Two clamp halves hold a joint of an underwater vehicle together. A hoop with a hand latch must keep them closed.

- The closed halves have an outside radius of 95.8 mm. Each has an M3 thread in its middle, and the two threads lie opposite each other. Seen from the latch's gap they are at 100° and 280°.
- The hoop covers both caps' collars, 15 mm each side of the joint, and the seams at their ends.
- A latch base 18 mm wide and a keeper 16 mm wide are welded on beside the gap, each starting 5° from its centre.
- The hoop goes on sideways over the closed halves, once, and must spring back. From then on all three come off together.
- Pull: about 0.1 kN when the vehicle hangs from one handle. Allow 1 kN for a latch set too tight.
- Seawater and bare hands.
- 150 a year.

Springing on sideways settles the thickness. To open its mouth to 192 mm, the hoop's radius must grow from 96 to about 129 mm. In 0.8 mm sheet, bent evenly, that is a strain of 0.1% and about 200 MPa, which is about the yield of annealed 316. But hands pull at the ends, which bends the back of the hoop about a third more, to some 270 MPa. Annealed sheet would stay bent, and thicker sheet more so. I therefore make the strap of cold-rolled 316 with a yield of at least 500 MPa. The welds of latch and keeper soften it only near the ends, where springing it on hardly bends it.

The strip is laser-cut and rolled. It is 38 mm wide, so it covers the 30 mm of collars and passes each seam by 4 mm. At a screw hole, 1 kN gives 1000 / (34.6 x 0.8) = 36 MPa.

I roll the inside to 95.7 mm radius, 0.1 mm under the halves, so the latch draws it tight. An 8° gap leaves about 13 mm between the ends for the latch to close.

Two 3.4 mm holes take the M3 screws, so the halves stay on the strap when the joint is opened. The rims and ends are broken by 0.2 mm, because hands meet them at every launch. The four corners at the gap stand out 10 mm beside the latch, where square ones could cut a wet hand in spite of that break, so they are laser-cut to a radius of 5 mm. The rounding starts 5 mm outside the latch base, and bares only the last 0.1 mm of each seam.

The part in CadQuery (millimetres):

```python
"""Module strap, of cold-rolled 316 with a yield of at least 500 MPa, so that it springs back."""

from math import cos, radians, sin
import cadquery as cq

CLAMP_R = 95.8
MODULE_BAND = 38
STRAP_R, STRAP_T = CLAMP_R - 0.1, 0.8  # the latch draws the strap tight
STRAP_BREAK = 0.2  # on its rims and ends, which the hand meets
STRAP_CORNER = 5  # at the gap, where square corners would cut the hand on the latch
STRAP_GAP, LATCH_ROLL = 8, 260  # degrees; the latches lie to starboard
CLAMP_ROLLS = (0, 180)  # each half hangs on the strap by a screw in its middle
CLEAR = {3: 3.4, 4: 4.5, 5: 5.5}


def radial(x, roll, r):
    """A workplane at radius r, its z pointing outward."""
    return cq.Workplane("XY", origin=(x, 0, 0)).transformed(rotate=(roll, 0, 0)).workplane(offset=r)


def arc_strip(r0, r1, start, end):
    """Section of a curved strip between two roll angles."""
    def point(r, roll):
        return -r * sin(radians(roll)), r * cos(radians(roll))

    middle = (start + end) / 2
    return (
        cq.Workplane("YZ")
        .moveTo(*point(r0, start))
        .threePointArc(point(r0, middle), point(r0, end))
        .lineTo(*point(r1, end))
        .threePointArc(point(r1, middle), point(r1, start))
        .close()
    )


def strap(width):
    hoop = arc_strip(STRAP_R, STRAP_R + STRAP_T, STRAP_GAP / 2, 360 - STRAP_GAP / 2).extrude(width / 2, both=True)
    hoop = hoop.edges().sort(lambda edge: edge.Length())[:4].fillet(STRAP_CORNER)
    hoop = hoop.faces().sort(lambda face: face.Area())[-2:].edges().chamfer(STRAP_BREAK)
    for roll in CLAMP_ROLLS:
        drill = radial(0, roll - LATCH_ROLL, STRAP_R + STRAP_T).circle(CLEAR[3] / 2).extrude(-2 * STRAP_T)
        hoop = hoop.cut(drill)
    return hoop


def make_module_strap():
    return strap(MODULE_BAND)


result = make_module_strap()
```
